The tail fin of our pool cleaner is the first part of its body to touch the wall when it backs up, and it must not mark a vinyl liner or chip when the carton is dropped. Please design the piece that covers its edge.

The fin is a hard plastic plate 8 mm thick, split down its middle. In millimetres behind the foot's centre and above the floor, its edge is an arc through (298, 246), (310, 276) and (291, 307), about 71 mm long. Two pegs of 4 mm cross the fin, 7.2 mm in from the edge, 14 and 57 mm along the arc from its lower end. At each peg there is a slot 3.2 mm wide and 9.2 mm long. The pegs stand on one half of the fin; the other half closes over them.

The cleaner weighs about 2 kg and works in chlorinated water and sun. We need 30,000 a year.

The piece has to be soft, hold without glue and cover the fin's corners. I mould it in TPU, which cushions a knock and can be stretched over a peg.

The section is 12 mm wide on a flat back, so it stands 2 mm past the fin on each side and a glancing touch meets rubber first. It is 5 mm thick, with its outer corners rounded to 3.5 mm so that no edge scrapes the liner. It follows the whole arc.

Two tabs go into the slots. They are 3 mm thick, which leaves 0.1 mm a side, and each has an eye of 3.8 mm for the 4 mm peg. That grip keeps the rim in place while the fin is still open; once it is closed, the tabs can't leave their pegs. Round the eye there are 2.5 mm of material. The mould parts through the middle of the tabs, so the eyes and the rounded section come out without slides.

The model, in build123d:

```python
"""Fin rim."""

from build123d import *

FIN_EDGE = [(298, 246), (310, 276), (291, 307)]  # y, z
TAB_HALF = 1.5
TAB_R = 4.4
PEG_AT = 7.2
PEG_R = 2
PEG_GRIP = 0.1
FIN_RIM_HALF, FIN_RIM_THICK, FIN_TABS = 6, 5, (0.2, 0.8)


def tab(play=0.0):
    """A tab that points down z from the face that its strip lies on, with an eye for the peg; with play, half of its slot."""
    with BuildPart() as lug:
        with BuildSketch(Plane.YZ):
            with Locations((0, -PEG_AT)):
                Circle(TAB_R + play)
                Rectangle(2 * (TAB_R + play), PEG_AT + 2, align=(Align.CENTER, Align.MIN))
                if not play:
                    Circle(PEG_R - PEG_GRIP, mode=Mode.SUBTRACT)
        extrude(amount=TAB_HALF + play / 2, both=not play)
    return lug.part


def on_ridge(ridge, at, inside):
    """The plane at a place on a ridge in the parting plane, its z pointing out of the body."""
    out = (ridge % at).cross(Vector(1, 0, 0))
    return Plane(ridge @ at, x_dir=(1, 0, 0), z_dir=out if out.dot(ridge @ at - Vector(inside)) > 0 else -out)


def fin_tabs():
    ridge = Edge.make_three_point_arc(*[(0, y, z) for y, z in FIN_EDGE])
    return [on_ridge(ridge, f, ridge.arc_center) for f in FIN_TABS]


def bumper_section(half, thick):
    """A rounded bumper on a flat back: x points out of the body."""
    with BuildSketch() as section:
        Rectangle(thick, 2 * half, align=(Align.MIN, Align.CENTER))
        fillet(section.vertices().group_by(Axis.X)[-1], thick - 1.5)
    return section.sketch


ridge = Edge.make_three_point_arc(*[(0, y, z) for y, z in FIN_EDGE])
with BuildPart() as rim:
    with BuildSketch(Plane(ridge @ 0, x_dir=on_ridge(ridge, 0, ridge.arc_center).z_dir, z_dir=ridge % 0)):
        add(bumper_section(FIN_RIM_HALF, FIN_RIM_THICK))
    sweep(path=ridge)
    with Locations(fin_tabs()):
        add(tab())

result = rim.part
```
